Inside a robot's side pod, this crosspiece holds two upright frames exactly 162 mm apart, carries one of the two guides on which a battery stands, and gives the pod's sheet floor something to screw to. Taking the middle of the gap as datum, each frame brings in two M5 screws, 14 mm apart on a level line, which reach 11 mm in; the floor's top face is 8 mm below that line, with M5 screws at −65, 0 and 65 mm reaching 10 mm up; the guide stands on top, 15 mm wide, with M5 screws at ±35 mm reaching 7 mm down. Wheel scrub pushes or pulls it lengthwise with about 500 N and battery jolts add 125 N downward, 100 pieces a year.

The frames carry the wheels, so the length matters most. The tie is sawn from flat bar and then milled to 162 mm, because a saw cut is neither square nor exact enough.

The section is 25 × 16 mm. The 16 mm puts the underside on the floor, 8 mm below the screw line, and the 25 mm gives the two end threads room on either side of the middle. That spread matters: the end threads run 13 mm in, nearly level with the floor's outer threads, and keep 2 mm from them sideways. The guide's threads, at ±35 mm, lie 30 mm or more from the floor's, so holes from top and bottom never meet.

The loads are light: 125 N in mid-span gives about 6 MPa beside the middle thread. All threads are made in a jig in 6061-T6, and the piece is anodised.

CAD program (build123d, mm):

```python
"""Floor tie."""

from build123d import *

FORK = 162
TIE_W, TIE_T, TIE_SCREW, TIE_HOLES = 25, 16, 7, (-65, 0, 65)
GUIDE_SCREWS = (-35, 35)
FLIP = Rot(180, 0, 0)


def site(point, normal):
    """Where a screw's head bears, or a hole begins; the normal points out of the work."""
    return Location(Plane(origin=point, z_dir=normal))


def on_top(points, z):
    return [Pos(x, y, z) for x, y in points]


def from_below(points, z):
    return [Pos(x, y, z) * FLIP for x, y in points]


def holes(diameter, depth, sites):
    with Locations(*sites):
        Cylinder(diameter / 2, depth, align=(Align.CENTER, Align.CENTER, Align.MAX), mode=Mode.SUBTRACT)


def tapped(size, depth, sites):
    holes(size, depth, sites)


upper = GUIDE_SCREWS
lower = TIE_HOLES

with BuildPart() as part:
    Box(FORK, TIE_W, TIE_T)
    tapped(5, 10, on_top([(x, 0) for x in upper], TIE_T / 2))
    if lower:
        tapped(5, 11.5, from_below([(x, 0) for x in lower], -TIE_T / 2))
    tapped(5, 13, [site((s * FORK / 2, e * TIE_SCREW, 0), (s, 0, 0)) for s in (-1, 1) for e in (-1, 1)])

result = part.part
```
